A robot's wrist swings ±120° in a fork, and this piece is its pivot on the side opposite the drive. Levels count outward from the wrist's side face. A 22 mm bore in the wrist, 10 mm deep, takes the piece inward, with an M4 set screw at −4.5 mm. A ball bearing, 25 × 37 × 7 mm with an inner ring 28.8 mm across, lies from +4 to +11 mm; it is pushed on from the wrist's end and floats in the fork. A motor's leads, about 5 mm thick, and an earth wire come out through the pivot, and must be tied to it and wind round it under a cover at about +28 mm. The bearing carries up to 250 N. Splashes reach the fork. 600 a year.

The leads decide the bore: 16 mm passes them with room to draw them through. The foot is 22 mm, so the bearing slides over it to the 25 mm journal. A 28 mm collar stops the inner ring and stays clear of the outer one.

Strength isn't the limit. 250 N acting 7.5 mm from the wrist is 1.9 N m, which gives 2.5 MPa in the 22/16 mm tube.

Beyond the collar, a 24 mm spool ends at +24 mm, under the cover. The leads leave through a 12 mm slot in its wall, are tied through two 3.5 mm holes, and wind round it. The bore's outer mouth is rounded by 2 mm to spare them while they are drawn through. Once tied, they cross the slot's edges instead. Its walls meet the outside of the spool at only 60°, which left sharp would cut into the leads, so the edges of walls and floor are rounded by 0.5 mm. At the rim, above the leads, deburring is enough.

The set screw bears on a flat 0.4 mm deep, so the foot can neither turn nor creep out. Foot and shoulder are bedded in flange sealant, since the sliding fit alone would let splashes through to the motor. Stainless 303 resists the splashes and turns well from bar; the flat and the slot are milled.

The model, in CadQuery:

```python
"""Trunnion. Z is its axis and points outward; the wrist's side face, from which the brief counts, lies at z = 35.5."""

import cadquery as cq

LEAD_IN = 0.5
BOND_PLAY = 0.02  # off the foot's diameter, so that it slides into the wrist's bore
BEARINGS = {"6805": (25, 37, 7, 28.8)}  # bore, outside, width, inner ring
GUIDE_MOUTH = 2
FLAT = 0.4  # under a set screw
SUPPORT_LEVEL = 39.5
TRUNNION_FOOT, TRUNNION_BORE, TRUNNION_SET = (22, 26), 16, 31  # diameter and level; bore; level of the set screw
SPOOL_D, SPOOL_TOP, SPOOL_SLOT = 24, 59.5, (150, 12, 48)  # the slot's angle, width and floor
SLOT_ROUND = 0.5  # on the slot's edges, which the leads cross
WRIST_SIDES = (-49.5, 35.5)
TIE_D = 3.5


def trunnion_body():
    (d, foot), bore, journal, spool = TRUNNION_FOOT, TRUNNION_BORE / 2, (BEARINGS["6805"][0] + 0.01) / 2, SPOOL_D / 2
    r, collar, side = (d - BOND_PLAY) / 2, SUPPORT_LEVEL + BEARINGS["6805"][2], WRIST_SIDES[1]
    return (
        cq.Workplane("XZ")
        .moveTo(bore, foot + 1)
        .lineTo(bore, SPOOL_TOP - GUIDE_MOUTH)
        .tangentArcPoint((bore + GUIDE_MOUTH, SPOOL_TOP), relative=False)
        .lineTo(spool - 1, SPOOL_TOP)
        .lineTo(spool, SPOOL_TOP - 1)
        .lineTo(spool, collar + 1.5)
        .lineTo(journal + 1, collar + 1.5)
        .lineTo(journal + 1.5, collar + 1)
        .lineTo(journal + 1.5, collar)
        .lineTo(journal, collar)
        .lineTo(journal, side + 0.3)
        .lineTo(journal - 0.3, side)
        .lineTo(r, side)
        .lineTo(r, foot + LEAD_IN)
        .lineTo(r - LEAD_IN, foot)
        .lineTo(bore + 1, foot)
        .close()
        .revolve(360, (0, 0, 0), (0, 1, 0))
    )


def slot_tools():
    """The slot along X, with a round edge to its floor, and then the rounding of its walls' edges.
    Both are drawn 0.01 clear of bore and spool, so that they cross those faces and don't just touch them."""
    _, width, floor = SPOOL_SLOT
    bore, spool = TRUNNION_BORE / 2 - 0.01, SPOOL_D / 2 + 0.01
    height = SPOOL_TOP - floor
    sill = (
        cq.Workplane("XY", origin=(0, 0, floor - 2))
        .circle(2 * SPOOL_D)
        .circle(bore)
        .extrude(2)
        .faces(">Z")
        .edges(cq.selectors.RadiusNthSelector(0))
        .fillet(SLOT_ROUND)
    )
    slot = (
        cq.Workplane("XY", origin=(0, 0, floor - 1))
        .box(SPOOL_D, width, height + 1, centered=(False, True, False))
        .cut(sill)
    )
    gap = cq.Workplane("XY", origin=(0, 0, floor - 1)).box(SPOOL_D, width, height + 2, centered=(False, True, False))
    wall = (
        cq.Workplane("XY", origin=(0, 0, floor))
        .circle(spool)
        .circle(bore)
        .extrude(height)
        .cut(gap)
        .edges("|Z")
        .fillet(SLOT_ROUND)
    )
    room = cq.Workplane("XY", origin=(0, 0, floor)).circle(SPOOL_D).extrude(height).cut(wall)
    return [slot, room]


trunnion = trunnion_body()
for tool in slot_tools():
    trunnion = trunnion.cut(tool.rotate((0, 0, 0), (0, 0, 1), SPOOL_SLOT[0]))

# flat under the set screw
trunnion = trunnion.cut(
    cq.Workplane("XY", origin=(TRUNNION_FOOT[0] / 2 - FLAT, 0, TRUNNION_SET))
    .box(TRUNNION_FOOT[0], 2 * TRUNNION_FOOT[0], 4, centered=(False, True, True))
)

# tie holes, from the bore outward
tie = cq.Workplane("YZ", origin=(0, 0, SPOOL_TOP - 8)).circle(TIE_D / 2).extrude(SPOOL_D)
for angle in (0, SPOOL_SLOT[0] + 70):
    trunnion = trunnion.cut(tie.rotate((0, 0, 0), (0, 0, 1), angle))

result = trunnion
```
